Two belt idlers, 21 mm wide, turn on 10 mm axles between a pair of brackets whose inner faces stand 25 mm apart; this is the bracket on the far side. It mounts on the front of an upright plate. From that plate and the upper axle's height, the axles lie at 28 mm ahead, and at 77.8 mm ahead and 49.8 mm down. The plate has two 5.5 mm holes, 20 mm out from the bracket's inner face and 10 mm above and below the upper axle; a window begins 34.5 mm out. Screws can only be driven from behind. The belt loads this bracket with 400 N forward and 400 N down, shared equally by the two axles, all day. Twenty a year, in fibre dust.

The bracket needs a web along the belt and a flange on the plate, so it is one piece of 4 mm S355, laser-cut and folded once with a 4 mm inner radius.

The flange is 40 mm high and reaches 30 mm out, short of the window. Its two M5 holes are tapped, because the screws come from behind and no nut could be held. Taken about the flange's lower edge, the belt's pulls load the upper screw with about 580 N. On the upper half of the flange, 580 N x 16 mm over 53 mm³ gives 174 MPa, half the yield; at 3 mm it would be near 330 MPa.

The web runs forward and down round the lower axle, with 12 mm corners. Both axle holes are 10.2 mm, so the axles slide in from the side. Cut in one go, the holes keep the idlers' distance, and with it the belt's path.

The model, in CadQuery:

```python
"""Far cheek: x points ahead from the plate, y down from the upper axle, z out from the inner face."""

import math
import cadquery as cq

BOTH = (-1, 1)
POST_BACK = 32
BELT_PITCH = 5
BELT_BACK = 0.9
IDLER_TEETH = 30
PLAIN_D = 50
IDLER_R, PLAIN_R = IDLER_TEETH * BELT_PITCH / (2 * math.pi), PLAIN_D / 2 + BELT_BACK
CORNER = (60, 620)
PLAIN = (CORNER[0] + IDLER_R + PLAIN_R, CORNER[1] - IDLER_R - PLAIN_R)
AXLE_HOLE = 10.2
CHEEK_T = 4
CHEEK_R = 4
CHEEK_FOOT = 30
CHEEK_SCREW = 20
CHEEK_HALF = 20
CHEEK_SCREW_Z = 10


def angle_section(foot, height, t, r, half):
    """A bent angle in the x-z plane: its foot lies along +x on z = 0, its upright leg on x = 0."""
    return (
        cq.Workplane("XZ")
        .polyline([(0, 0), (foot, 0), (foot, t), (t, t), (t, height), (0, height)])
        .close()
        .extrude(half, both=True)
        .edges(cq.selectors.NearestToPointSelector((0, 0, 0)))
        .fillet(r + t)
        .edges(cq.selectors.NearestToPointSelector((t, 0, t)))
        .fillet(r)
    )


CHEEK_AXLES = [(CORNER[0] - POST_BACK, 0), (PLAIN[0] - POST_BACK, PLAIN[1] - CORNER[1])]
CHEEK_TAPS = [(s * CHEEK_SCREW_Z, CHEEK_SCREW) for s in BOTH]


def cheek_plate():
    (x, y), start = CHEEK_AXLES[1], CHEEK_T + CHEEK_R
    # (x, y, corner radius)
    corners = [
        (start + 12, -CHEEK_HALF, 6),
        (x - 8, y - 15, 12),
        (x + 15, y - 15, 12),
        (x + 15, y + 8, 12),
        (CHEEK_AXLES[0][0] + 10, CHEEK_HALF, 12),
    ]
    outline = [(start, -CHEEK_HALF)] + [corner[:2] for corner in corners] + [(start, CHEEK_HALF)]
    plate = cq.Workplane("XY").polyline(outline).close().extrude(CHEEK_T)
    for cx, cy, radius in corners:
        plate = plate.edges(cq.selectors.NearestToPointSelector((cx, cy, CHEEK_T / 2))).fillet(radius)
    return plate


def make_near_cheek():
    axle_holes = cq.Workplane("XY").pushPoints(CHEEK_AXLES).circle(AXLE_HOLE / 2).extrude(CHEEK_T)
    taps = cq.Workplane("YZ").pushPoints(CHEEK_TAPS).circle(5 / 2).extrude(CHEEK_T)
    return (
        angle_section(CHEEK_T + CHEEK_R + 1, CHEEK_FOOT, CHEEK_T, CHEEK_R, CHEEK_HALF)
        .union(cheek_plate())
        .cut(axle_holes)
        .cut(taps)
    )


result = make_near_cheek().mirror("XZ")
```
